Ahead of each drive tyre of a floor sweeper a 3 mm rubber blade guides litter inward, and this part presses the blade against the 3 mm steel arm that carries it. The arm has two M4 threads 65 mm apart, on a level line. Measured from the first thread, the blade's upper part runs from 20 mm outside it to 88 mm inward, and its top edge is 12 mm above the thread line; the blade hangs down to 4 mm above the floor. Litter slides along this face at up to 1.3 m/s and tugs at the rubber. Grit and dry dust are constant, and blades are replaced when worn. Each machine has two, which makes 600 a year.

Screw heads alone would pinch the rubber at two points and let it tear there. A flat strap spreads their force along the blade's upper edge.

It is laser-cut from 2 mm S235 and zinc plated, since it is unscrewed with every new blade. At 95 × 16 mm it reaches 15 mm past each screw, and it stays inside the blade's outline: 5 mm short of the outer end, 8 mm short of the inner end and 4 mm below the top. The corners are rounded to 2 mm because litter slides past them.

The two holes are 4.5 mm for M4. Strap, blade and arm add up to 2 + 3 + 3 = 8 mm, so a 10 mm screw goes right through the arm's thread. The strap is symmetrical and fits either side of the machine.

The model, in FreeCAD:

```python
"""Deflector strap. x runs inward from the blade's outer end and z up from the floor, so the first thread is at x = 20, z = 58."""

import FreeCAD as App
import Part
from FreeCAD import Vector

STRAP_W = 16
STRAP_T = 2

DEFLECTOR_HOLES = [(20, 58), (85, 58)]

(a, z), (b, _) = DEFLECTOR_HOLES

strap = Part.makeBox(b - a + 30, STRAP_T, STRAP_W, Vector(a - 15, -STRAP_T / 2, z - STRAP_W / 2))
corners = [e for e in strap.Edges if abs(e.BoundBox.YLength - STRAP_T) < 0.01]
strap = strap.makeFillet(2, corners)

holes = [
    Part.makeCylinder(4.5 / 2, STRAP_T + 2, Vector(x, -STRAP_T / 2 - 1, z), Vector(0, 1, 0))
    for x, z in DEFLECTOR_HOLES
]

result = strap.cut(holes)
Part.show(result)
```
